A roller cage that creeps along its raceway has to be caught at the end of the rail and skidded back, with up to 100 N. Design the piece that catches it, 6,000 a year. Measured from the centre of the roller row, the rail's end face runs from 0.75 to 13.75 mm sideways and from 4.5 below to 5.5 above, with an M2.5 thread at 6.5 sideways and 0.3 up. The acetal cage ends in a diamond, 3.7 mm square on its corner and rounded by 0.6 mm, with an upright strip through it, 1.2 mm thick and 8.2 mm high, both centred on the row. A plate on the opposite bar slides past at the same level, and its edge stops 0.5 mm short of the row's centre. The table's floor lies 4.5 mm below the centre.

At 6,000 a year a flat plate blanked from 304 strip is enough, with one hole drilled and countersunk. It is 12 x 8.5 mm with corners of 1.5 mm.

Centred on the thread, its inner edge comes to 0.5 mm from the row's centre. That leaves 1 mm to the passing plate and still covers about 4.6 mm² of the cage's end: 100 / 4.6 = 22 MPa, which acetal stands. The lower edge clears the table's floor by 0.55 mm.

The thickness is 2 mm, so that the M2.5 countersunk head sits flush and 0.65 mm of straight hole remains under its cone. Nothing then stands proud on the outside.

The model, in OpenSCAD:

```openscad
// Rail stopper. Origin: on the thread's axis, 6.5 mm sideways and 0.3 up from the row's centre, on the face that meets the rail; z points outward.

$fn = 96;

CLEAR = 2.9;  // M2.5
CSK_D = 5.6;  // ISO 10642 M2.5 head
STOPPER_T = 2;
STOPPER_H = 8.5;
STOPPER_R = 1.5;
RAIL_STOPPER_W = 12;
eps = 0.01;

module rounded_rectangle(width, height, r) {
    offset(r = r)
        square([width - 2 * r, height - 2 * r], center = true);
}

// 90 degree countersink, open at the top of the plate
module countersunk_hole(d, head_d, t) {
    rotate_extrude()
        polygon([
            [0, -eps],
            [d / 2, -eps],
            [d / 2, t - (head_d - d) / 2],
            [head_d / 2 + eps, t + eps],
            [0, t + eps]
        ]);
}

difference() {
    linear_extrude(height = STOPPER_T)
        rounded_rectangle(RAIL_STOPPER_W, STOPPER_H, STOPPER_R);
    countersunk_hole(CLEAR, CSK_D, STOPPER_T);
}
```
